Design the removable battery pack for an indoor robot that draws 50 W on average for 9 hours and up to 10.9 A, and is charged at 29.2 V and 4 A. The pack slides in from the rear along a metal tunnel 167.4 mm wide and 86.2 mm high, until it meets a foam pad 198 mm from the tunnel's rear end; a clamp lip then presses it 2 mm into the foam and covers the middle 60 mm of its rear face, from the tunnel's roof down 25 mm. Behind that face, 38 mm are free up to a removable cover. Staff pull the pack out with one hand and unplug it from the rear. We build 1,500 robots a year, one pack in each.

The shift takes 9 x 50 = 450 Wh. Eight lithium iron phosphate cells in series give 25.6 V and charge to 29.2 V, which suits the charger, and 20 Ah makes 512 Wh. The pack is bought complete in an ABS case and weighs 4.6 kg.

The case is 165 mm wide, 200 long and 85 high. That leaves 1.2 mm on each side and above, so it slides without rattling far, and edges rounded to 4 mm help it into the tunnel.

All that staff touch is on the rear face. A loop handle gives the fingers an opening 80 x 20 mm and stands out 25 mm, inside the 38 mm available. It sits low on the face and the socket sits to one side, so both keep clear of the clamp's lip.

The model, in CadQuery:

```python
"""Battery. Its pull handle and its socket face the rear, +Y; the origin is the middle of the case's underside."""

import cadquery as cq

PACK = (165, 200, 85)
PACK_HANDLE = (80, 20, 12)
PACK_SOCKET = (-58, 55)

pack = cq.Workplane("XY").box(*PACK, centered=(True, True, False)).edges().fillet(4)

grip = (
    cq.Workplane("XY")
    .box(PACK_HANDLE[0] + 10, 2 * PACK_HANDLE[1] + 10, PACK_HANDLE[2])
    .edges("|Z")
    .fillet(10)
)
opening = (
    cq.Workplane("XY")
    .box(PACK_HANDLE[0], 2 * PACK_HANDLE[1], PACK_HANDLE[2])
    .edges("|Z")
    .fillet(5)
)
handle = grip.cut(opening).translate((0, PACK[1] / 2, PACK[2] / 3))

socket = (
    cq.Workplane("XY")
    .box(24, 6, 12, centered=(True, False, True))
    .translate((PACK_SOCKET[0], PACK[1] / 2, PACK_SOCKET[1]))
)

result = pack.union(handle).union(socket)
```
